A robot's wrist swings between two arms of a fork. This part is the removable arm, so the wrist can go in from the side.

Datum: the wrist's swing axis; x forward, z up, depths from the fork's middle plane.

- Wrist: its side face is at 37.5 mm, with half a keyway, 5 mm wide, at z = 0 from x = 33.5 forward; a gauge across this half and the cheek's sets the axis to zero. Its 30 mm journal carries a 42 × 7 mm ball bearing, from 39.5 to 46.5 mm, that must float axially.
- Forearm: seat at 50 mm deep, from a wall at x = -186.5 to the forearm's end at x = -90; M5 threads at x = -163 and -119, z = ±36. Position must be kept after removal.
- Cover: flat, on a 1 mm gasket; seat at 62 mm deep; M3 screws at x/z = -179.5/±16, -130/±39, -80/±39, -30/±39 and 33/±30.
- Two flat leads, 10 mm wide, wind round a 30 mm drum on the axis, in a 70 mm round room under the cover. They come from a clamp on the forearm, with its screw at x = -105, z = -7.5, and leave it at z = -19 and -24.5.
- Load: about 260 N on the bearing when the torch is knocked.
- 300 a year.

The bearing seat, the forearm seat and the lead room lie at different depths and must be true to each other, so the cheek is milled from 6061 plate, from both sides. It is 231 × 90 mm.

It is 23 mm thick at the wrist, whose face it clears by 1.5 mm, and 12 mm where it lies on the forearm. The 42 mm bore is 0.6 mm deeper than the bearing needs and must be finished to H7, in which the outer ring slides, so the bearing floats. From outside, a 70 mm pocket 10 mm deep takes the wound leads, to which the cover's gasket gives up to 1 mm of play, and a 31 mm hole lets the drum through. A 79 × 58 mm window gives access to the lead clamp.

Four M5 screws hold it. It first centres itself on the bearing; then two 5 mm dowel holes are reamed through cheek and forearm together. That gives a repeatable position without tight tolerances on two separate pieces. The inner face also has half a keyway, 5 mm wide.

CAD program (CadQuery, mm):

```python
"""Cheek. The wrist's swing axis is at x = 682, z = 0; depths from the fork's middle plane are negative y; z is up."""

import math
import cadquery as cq

PITCH = {3: 0.5}  # ISO 261, coarse
CLEAR = {5: 5.5}  # ISO 273, medium
DRILL_POINT = 140
KEYWAY = 5  # across each axis lie two halves of a keyway, which take one gauge when the axis is at zero

FOREARM_L = 682
FORK_Y = 62
FORK_GAP = 39
FORK_X = 592
FORK_SPOTS = [(x, side * z) for x, z in ((502.5, 16), (552, 39), (602, 39), (652, 39), (FOREARM_L + 33, 30)) for side in (-1, 1)]
CHEEK, CHEEK_Y, CHEEK_X = (496, FOREARM_L + 45, -45, 45), -50, FORK_X + 3  # the dark cheek: its outline, its seat, where it thickens
CHEEK_CORNERS = (18, 28)  # at the forearm, at the tip
CHEEK_WINDOW = (507, 586, -29, 29)
SPRING_ROOM = 70
SPRING_DRUM = 30
SPRING_FLOOR = CHEEK_Y - 2
CHEEK_PINS, CHEEK_PIN = [(540, 36), (540, -36)], (5, 16)  # the cheek centres itself on the bearing and is screwed down; then these are reamed through both
BEARING = (30, 42, 7)  # ISO 15, 61806
BEARING_Y, BEARING_FLOAT = -39.5, 0.6  # the reducer in the fork's other arm locates the wrist; this bearing floats
BEARING_LEAD = 0.4


def block(top, floor, u0, u1, v0, v1):
    """A block from one level to another, between x = u0 and u1, z = v0 and v1."""
    return cq.Workplane("XZ", origin=((u0 + u1) / 2, top, (v0 + v1) / 2)).rect(u1 - u0, v1 - v0).extrude(top - floor)


def oblong(top, floor, u0, u1, v0, v1, r):
    """A block with round corners."""
    return block(top, floor, u0, u1, v0, v1).edges("|Y").fillet(r)


blank = (
    block(-FORK_GAP, -FORK_Y, *CHEEK)
    .edges("|Y and <X").fillet(CHEEK_CORNERS[0])
    .edges("|Y and >X").fillet(CHEEK_CORNERS[1])
)

# inner
bearing_floor = BEARING_Y - BEARING[2] - BEARING_FLOAT
seat_r, shoulder_r, drum_r = BEARING[1] / 2, (BEARING[1] - 3) / 2, (SPRING_DRUM + 1) / 2
wrist_bore = (
    cq.Workplane("XY", origin=(FOREARM_L, 0, 0))
    .polyline([
        (0, -FORK_GAP),
        (seat_r + BEARING_LEAD, -FORK_GAP),
        (seat_r, -FORK_GAP - BEARING_LEAD),
        (seat_r, bearing_floor),
        (shoulder_r, bearing_floor),
        (shoulder_r, CHEEK_Y + 1.5),
        (drum_r, CHEEK_Y + 1.5),
        (drum_r, SPRING_FLOOR - 1),
        (0, SPRING_FLOOR - 1),
    ])
    .close()
    .revolve(360, (0, 0, 0), (0, 1, 0))
)
keyway = cq.Workplane("XZ", origin=(FOREARM_L + 41.5, -FORK_GAP, 0)).slot2D(11 + KEYWAY, KEYWAY).extrude(3)
cheek = (
    blank
    .cut(oblong(-FORK_GAP, CHEEK_Y, 484, CHEEK_X, -58, 58, 11))
    .cut(wrist_bore)
    .cut(keyway)
)

# outer
spring_room = cq.Workplane("XZ", origin=(FOREARM_L, -FORK_Y, 0)).circle(SPRING_ROOM / 2).extrude(-FORK_Y - SPRING_FLOOR)
cheek = (
    cheek
    .cut(oblong(-FORK_Y, CHEEK_Y + 1, *CHEEK_WINDOW, 6.5))
    .cut(oblong(-FORK_Y, SPRING_FLOOR, 570, FOREARM_L + 2, -SPRING_ROOM / 2, -14, 6.5))
    .cut(spring_room)
    .cut(oblong(-FORK_Y, -FORK_GAP - 4, CHEEK_X + 4, FOREARM_L - SPRING_ROOM / 2 - 5, -9, 33, 10.5))
)

tap_r, core_r = 3 / 2, (3 - PITCH[3]) / 2
tap_deep = 7
drilled = tap_deep + 2.5 * PITCH[3]
tapped_hole = (
    cq.Workplane("XY")
    .polyline([
        (0, 0),
        (tap_r, 0),
        (tap_r, tap_deep),
        (core_r, tap_deep),
        (core_r, drilled),
        (0, drilled + core_r / math.tan(math.radians(DRILL_POINT / 2))),
    ])
    .close()
    .revolve(360, (0, 0, 0), (0, 1, 0))
)
for x, z in FORK_SPOTS:
    cheek = cheek.cut(tapped_hole.translate((x, -FORK_Y, z)))

# screws, then the pins, which are reamed with the forearm
result = (
    cheek
    .copyWorkplane(cq.Workplane("XZ", origin=(0, -FORK_Y, 0)))
    .pushPoints([(541 + u * 22, v * 36) for u in (-1, 1) for v in (-1, 1)])
    .cboreHole(CLEAR[5], 9.5, 5.5)
    .pushPoints(CHEEK_PINS)
    .hole(CHEEK_PIN[0])
)
```
